This piece lines the right side of a hot-swap tray, supports the drive's right edge and earths the tray to the bay wall as it slides; 300,000 are needed a year. Measure x from the tray's centreline, y rearward with the drive's front at 0.8, and z from the tray's underside. The drive is 69.6 to 70.1 mm wide, with its base at z = 0.7, side screws at y = 10.65 and 87.25, z = 3.7, and bottom holes at x = 30.86. A steel flange (to y = 7.5) and a bracket (from y = 91, turning inward behind the drive at y = 102.4) are welded to the liner's outer face at x = 35.6. A plastic rail outside reaches x = 37.8; its 2 mm pegs at (y, z) = (3.3, 4.8), (3.3, 10.9), (93.5, 4.8) and (96.5, 10.9) must end flush. The rail is open at y = 17.5 to 44.5 and 52 to 79, z = 2.7 to 7.1. A notch in its top edge, at y = 78.3 to 81.7 and down to z = 12.5, takes a tab of the liner; for the tab's bend, the rail's inner face is cut back there to x = 36.1 from z = 11.9 up. The bay wall lies at x = 37.8, flush with the rail, to 38.0.

The wall can move 0.2 mm and come flush with the rail, so the earthing contact has to be a long spring, and making it from the liner itself saves a part and a joint. I use quarter-hard stainless 304, 0.4 mm thick, formed in a progressive die.

Two leaves, 2.6 mm wide, crest 17.5 mm from their roots at x = 38.85. They are pressed 0.85 to 1.05 mm in use. Pushed flush, they bear about 400 MPa against a yield of 515; 0.5 mm sheet would bring this to 500. Their tips stay inside the rail's face, so the bay's edge meets a ramp on the way in.

The lower edge turns inward as a ledge to x = 27.2. Two dimpled pads, 0.3 mm high, lift the drive to z = 0.7 and keep its edge out of the bend. The four peg holes are countersunk from the drive side, so the melted pegs finish flush.

CAD program (FreeCAD, mm):

```python
"""Right liner."""

import math

import FreeCAD as App
import Part
from FreeCAD import Vector

DRIVE_W, DRIVE_L = 69.85, 100.45
DRIVE_Y = 0.8  # the drive's front end: air leaves the vents through the gap ahead of it
SHEET, BEND_R, LINER_T = 0.5, 0.6, 0.4
PAD_X, PAD_D, PAD_H = 61.72 / 2, 4, 0.3  # pads on the ledge, under the drive's bottom holes, keep its edge out of the liner's bend
SCREWS = [(DRIVE_Y + DRIVE_L - from_connector, LINER_T + PAD_H + 3) for from_connector in (90.6, 14)]  # M3 side holes (y, z)
SCREW_HOLE = 3.4
HEIGHT = 15.5
LINER_X = (DRIVE_W + 0.35) / 2
RAIL_IN, RAIL_T = LINER_X + SHEET, 2.2
RAIL_OUT = RAIL_IN + RAIL_T
RIGHT_END = 99
PEG_HOLE = 2.1
SINK_D = 2.6
FRONT_PEGS = [(3.3, 4.8), (3.3, 10.9)]
REAR_PEGS = [(93.5, 4.8), (96.5, 10.9)]
LINER_START, LINER_TOP, LEDGE_X, LEDGE_HOLE = 0.5, 13.2, 27.2, (30.3, 34)
LEAF_ROOTS, LEAF_WINDOW, LEAF_Z = (17, 51.5), (32, 2.7, 6.7), (3.4, 6)
LEAF_L, LEAF_CREST, LEAF_RISE, LEAF_TIP, LEAF_R = 26.5, 17.5, 3.8, 1.9, 22
TAB_Y, TAB_W, TAB_Z, RELIEF = 80, 3, 12.5, 0.7
BRACKET_Y = 102.4
BRACKET_X = 34.2

X, Y, Z = Vector(1, 0, 0), Vector(0, 1, 0), Vector(0, 0, 1)


def panel(x, y0, y1, z0, z1, depth, radius):
    """A plate by its edges, with rounded corners, on a side plane."""
    plate = Part.makeBox(depth, y1 - y0, z1 - z0, Vector(x, y0, z0))
    corners = [e for e in plate.Edges if abs(e.Curve.Direction.x) > 0.5]
    return plate.makeFillet(radius, corners)


def bent(normal, points, radii, thickness):
    """The section of a strip along its middle line, with these inside radii."""
    ways = [(b - a).normalize() for a, b in zip(points, points[1:])]
    normals = [normal.cross(d) for d in ways]

    # points of the middle line with their normals: start, three for each bend, end
    middle = [(points[0], normals[0])]
    for i, r in enumerate(radii):
        corner, d0, d1 = points[i + 1], ways[i], ways[i + 1]
        radius, half = r + thickness / 2, d0.getAngle(d1) / 2
        reach = radius * math.tan(half)
        crest = corner + (d1 - d0).normalize() * (radius / math.cos(half) - radius)
        middle += [
            (corner - d0 * reach, normals[i]),
            (crest, (normals[i] + normals[i + 1]).normalize()),
            (corner + d1 * reach, normals[i + 1]),
        ]
    middle.append((points[-1], normals[-1]))

    left = [p + n * (thickness / 2) for p, n in middle]
    right = [p - n * (thickness / 2) for p, n in reversed(middle)]
    section = []
    for edge, following in ((left, right), (right, left)):
        start = edge[0]
        for i in range(1, len(edge) - 1, 3):
            a, m, b = edge[i : i + 3]
            section += [Part.LineSegment(start, a), Part.Arc(a, m, b)]
            start = b
        section += [Part.LineSegment(start, edge[-1]), Part.LineSegment(edge[-1], following[0])]
    return Part.Face(Part.Wire([s.toShape() for s in section]))


t, x, face = LINER_T, RAIL_IN - LINER_T / 2, RAIL_IN - LINER_T

liner = bent(
    Y,
    [
        Vector(LEDGE_X, LINER_START, t / 2),
        Vector(x, LINER_START, t / 2),
        Vector(x, LINER_START, LINER_TOP),
    ],
    [t],
    t,
).extrude(Y * (RIGHT_END - LINER_START))

# the ledge runs on to the bracket
liner = liner.fuse(
    Part.makeBox(
        BRACKET_X - LEDGE_X, BRACKET_Y - 0.1 - RIGHT_END, t, Vector(LEDGE_X, RIGHT_END, 0)
    )
)
liner = liner.cut(Part.makeCylinder(1.4, t, Vector(*LEDGE_HOLE, 0)))

# the drive's pads
for y, _ in SCREWS:
    pad = Part.makeCone(PAD_D / 2 + PAD_H, PAD_D / 2, PAD_H, Vector(PAD_X, y, 0))
    liner = liner.fuse(pad.translated(Vector(0, 0, t))).cut(pad)

for root in LEAF_ROOTS:
    liner = liner.cut(panel(face, root, root + LEAF_WINDOW[0], *LEAF_WINDOW[1:], t, 0.3))
liner = liner.cut(
    panel(
        face,
        TAB_Y - TAB_W / 2 - RELIEF,
        TAB_Y + TAB_W / 2 + RELIEF,
        TAB_Z - 1,
        HEIGHT,
        t,
        0.3,
    )
)
for y, z in SCREWS:
    liner = liner.cut(Part.makeCylinder(SCREW_HOLE / 2, t, Vector(face, y, z), X))

# bare leaves that press on the bay's wall and earth the tray as it slides in
for root in LEAF_ROOTS:
    leaf = bent(
        Z,
        [
            Vector(x, root, LEAF_Z[0]),
            Vector(x, root + 1.5, LEAF_Z[0]),
            Vector(x + LEAF_RISE, root + LEAF_CREST, LEAF_Z[0]),
            Vector(x + LEAF_TIP, root + LEAF_L, LEAF_Z[0]),
        ],
        [2, LEAF_R],
        t,
    ).extrude(Z * (LEAF_Z[1] - LEAF_Z[0]))
    liner = liner.fuse(leaf)

# tab that lies in the rail's notch
tab_start = TAB_Y - TAB_W / 2
tab = bent(
    Y,
    [
        Vector(x, tab_start, TAB_Z - 1),
        Vector(x, tab_start, TAB_Z + t / 2),
        Vector(RAIL_OUT - 0.4, tab_start, TAB_Z + t / 2),
    ],
    [BEND_R],
    t,
).extrude(Y * TAB_W)
liner = liner.fuse(tab)

# peg holes, sunk from the drive's side
for y, z in FRONT_PEGS + REAR_PEGS:
    centre = Vector(face, y, z)
    hole = Part.makeCylinder(PEG_HOLE / 2, t, centre, X)
    sink = Part.makeCone(SINK_D / 2, PEG_HOLE / 2, (SINK_D - PEG_HOLE) / 2, centre, X)
    liner = liner.cut(hole).cut(sink)

result = liner.removeSplitter()
Part.show(result)
```
